400 of these are needed a year. Two carry a calf support about a patient's ankle axis and hold the hard stops for the foot. Stations run outward from the arm's middle; x is negative toward the patient.

- Plain bush: 66.06 mm outside, pressed in from 52 to 60.
- Cross beam: its end face is at 52, from x = -73 to -92, 48 mm high. It has M6 threads at x = -79, 7 mm above and below centre, and 5 mm dowels at x = -80, 18 mm above and below, 6 mm proud.
- Hub turning inside: 83 mm across from 62, with a 100 mm disc from 71 outward. A lug on it meets the stop screws.
- Stop screws: M8, set by hand from outside, pointing at the axis at station 64.3. Their full thread lies 43 to 48 mm from the axis. Positions: 55, 40, 25, 10, -5, -20, -35 and -55 degrees from the x axis.
- One stop screw takes 1.5 kN sideways, 40 mm from the axis.
- Patients and staff touch the part.

Bearing, beam joint and stops all have to share one centre, so I mill them in one piece from 6061-T6 plate and anodise it.

The base is an 8 mm plate with a 66 mm bore for the bush and a 48 mm wide tongue to the beam. One dowel hole is round and the other is a slot, so the pair locates without fighting over tolerance. The M6 heads sink 3.5 mm, so that they don't stand out under a hand. The outer edge at the tongue's end is rounded by 6 mm. That alone would leave the tongue's corners and sides and the collar's rim sharp for patients and staff, so I break the other outer edges by 0.5 mm.

A collar, 84 mm inside and 100 mm outside, stands out to 70. It clears the hub by 0.5 mm all round and its disc by 1 mm. Its 8 mm wall gives the M8 screws their thread. At 15 degrees apart, the holes leave about 3 mm between them at the bore. With 5 mm of full thread, 1.5 kN also tilts the screw, and the pressure peaks at roughly 285 MPa at the bore against a yield of 276, which is 3% too much. Before the part is made, the collar and the round plate behind it must grow to 104 mm outside, and the screws' thread by 2 mm: 7 mm of full thread brings the peak down to about 176 MPa. That is to be tested. The model still has the collar and the round plate at 100 mm outside. The thinnest place is between each hole and the collar's free edge: 1.7 mm, and 1.2 mm at the outside, where the edge is broken.

The model, in CadQuery:

```python
"""Yoke cheek. Its collar covers the hub's lug; the stop screws go in from outside."""

import cadquery as cq

HUB_D = 100
HUB_X = (61, 75)
HUB_RIM = 4
HUB_DRUM = 83
STOP_X = 64.3
STOP_HOLES = (55, 40, 25, 10, -5, -20, -35, -55)
CHEEK_X, YOKE_HALF, BEAM_R, BUSH_D, CHEEK_EDGE, CHEEK_SCREWS = (52, 60), 24, (73, 92), 66, 6, [(-79, -7), (-79, 7)]
CHEEK_DOWELS = [(-80, -18), (-80, 18)]
CHEEK_SEAT = 56.5
EDGE_BREAK = 0.5  # patients and staff touch the outer edges

CLEAR = {3: 3.4, 4: 4.5, 5: 5.5, 6: 6.6, 8: 9}

COLLAR_BORE, COLLAR_END = HUB_DRUM + 1, HUB_X[1] - HUB_RIM - 1

base = cq.Workplane("XY", origin=(0, 0, CHEEK_X[0]))
top = cq.Workplane("XY", origin=(0, 0, CHEEK_X[1]))
thickness = CHEEK_X[1] - CHEEK_X[0]

tongue = (
    cq.Workplane("XY", origin=(-BEAM_R[1] / 2, 0, CHEEK_X[0]))
    .rect(BEAM_R[1], 2 * YOKE_HALF)
    .extrude(thickness)
)
cheek = (
    base.circle(HUB_D / 2 - EDGE_BREAK)  # just inside the collar, so that the tongue's broken edges run out against it
    .extrude(thickness)
    .union(tongue)
    .edges("|Z")
    .filter(lambda e: -BEAM_R[0] < e.Center().x < 0)
    .fillet(8)
)
cheek = cheek.edges("<X").edges(">Z").fillet(CHEEK_EDGE)
# from the corners of the tongue's end, the chamfer runs on along the top
cheek = cheek.edges("<Z or (|Z and <X)").chamfer(EDGE_BREAK)
cheek = cheek.copyWorkplane(top).pushPoints([(0, 0)]).hole(BUSH_D)

# the collar and the plate's round edge behind it, both rims broken
collar = (
    cq.Workplane("XZ")
    .polyline([
        (COLLAR_BORE / 2, CHEEK_X[0]),
        (HUB_D / 2 - EDGE_BREAK, CHEEK_X[0]),
        (HUB_D / 2, CHEEK_X[0] + EDGE_BREAK),
        (HUB_D / 2, COLLAR_END - EDGE_BREAK),
        (HUB_D / 2 - EDGE_BREAK, COLLAR_END),
        (COLLAR_BORE / 2, COLLAR_END),
    ])
    .close()
    .revolve(360, (0, 0), (0, 1))
)
cheek = cheek.union(collar)

stop_hole = (
    cq.Workplane("YZ", origin=(COLLAR_BORE / 2 - 1, 0, STOP_X))
    .circle(8 / 2)
    .extrude((HUB_D - COLLAR_BORE) / 2 + 1)
)
for a in STOP_HOLES:
    cheek = cheek.cut(stop_hole.rotate((0, 0, 0), (0, 0, 1), a))

cheek = (
    cheek.copyWorkplane(top)
    .pushPoints(CHEEK_SCREWS)
    .cboreHole(CLEAR[6], 11, CHEEK_X[1] - CHEEK_SEAT)
)
cheek = cheek.copyWorkplane(top).pushPoints(CHEEK_DOWELS[:1]).hole(5)
# The second hole of a pair of dowels: it clocks the piece, and is long toward the first.
cheek = (
    cheek.copyWorkplane(top)
    .pushPoints(CHEEK_DOWELS[1:])
    .slot2D(5 + 1, 5 + 0.02, 90)
    .cutBlind(-10)
)

result = cheek
```
